600 a year: the foot of a small dancing doll, painted, which taps a wooden stage up to five times a second with about 1 N.

Datum is the ankle pin, a steel pin 1 mm thick and 6 mm long that lies across the foot and is held by it. The stage should meet the sole 5 mm below. A wire eye on the leg hangs round the pin. It is 0.8 mm thick and 3.3 mm across, and its lowest point comes 2.0 mm below the pin when she lands. The leg ends 2.7 mm above the pin when the foot hangs, 4.8 mm across with rounded edges.

The toe should lift freely by some 18°, but drop only about 10° when she hops, or it would drag. Each foot has 9 mm of width before it meets the other leg's path.

To read as a shoe it is longer in front, 13.4 mm against 5.4 mm behind the pin, so its weight pulls the toe down. The top therefore rises toward the heel, by 2 mm to the sharp corner and 1.6 mm once that is rounded, and that slope meets the end of the leg and stops the drop.

The shoe is 6 mm wide, the length of the pin, so the pin ends flush. A slot 2 mm wide and 5.5 mm long takes the eye and lets it swing. Its floor lies 2 mm below the pin, just where the eye arrives on landing. The cheeks are 2 mm thick. The pin's hole is 0.9 mm, so the wood grips it.

Maple takes the tapping and holds fine edges. The router cuts the outline, rounds it and cuts the slot; then the pin hole is drilled. Under the arch the floor is only about 1.5 mm thick, and that is the weak place.

The model, in CadQuery:

```python
"""Woman shoe."""

import cadquery as cq

PIN_HOLE = 0.9
ANKLE_SLOT, ANKLE_SLOT_L, ANKLE_SLOT_FLOOR, ANKLE_PIN_Z = 2, 5.5, 3, 5  # in her shoes
HEEL_RISE = 2  # her shoe's heel meets the end of the leg, so that the toe lifts off the stage with her
SHOE_W, SHOE_H, SHOE_HEEL, SHOE_TOE, SHOE_CORNER_R, SHOE_EDGE_R = 6, 6.8, 5.5, 13.5, 2, 0.9
SHOE_SIDE = [(SHOE_HEEL, 0), (0.3, 0), (0.3, 1.8), (-6, 0), (-12, 0), (-SHOE_TOE, 1.2), (-SHOE_TOE, 3), (-4.6, 5.4), (-4, SHOE_H), (4.8, SHOE_H)]


def shoe(rise=0):
    """Heeled shoe on z = 0, its toe toward -y and the ankle over the origin."""
    heel = [(0, SHOE_H), (SHOE_SIDE[-1][0], SHOE_H + rise)] if rise else SHOE_SIDE[-1:]
    side = (
        cq.Workplane("YZ")
        .polyline(SHOE_SIDE[:-1] + heel)
        .close()
        .extrude(SHOE_W, both=True)
        .edges("|X")
        .filter(lambda e: e.Center().z > 1)
        .fillet(SHOE_EDGE_R)
    )
    outline = (
        cq.Workplane("XY", origin=(0, (SHOE_HEEL - SHOE_TOE) / 2, 0))
        .box(SHOE_W, SHOE_HEEL + SHOE_TOE - 0.2, 4 * SHOE_H)
        .edges("|Z")
        .fillet(SHOE_CORNER_R)
    )
    return side.intersect(outline)


ankle_slot = (
    cq.Workplane("XY", origin=(0, 0, ANKLE_SLOT_FLOOR))
    .slot2D(ANKLE_SLOT_L, ANKLE_SLOT, 90)
    .extrude(SHOE_H)
)
ankle_pin = (
    cq.Workplane("YZ", origin=(0, 0, ANKLE_PIN_Z))
    .circle(PIN_HOLE / 2)
    .extrude(SHOE_W, both=True)
)

result = shoe(HEEL_RISE).cut(ankle_slot).cut(ankle_pin)
```
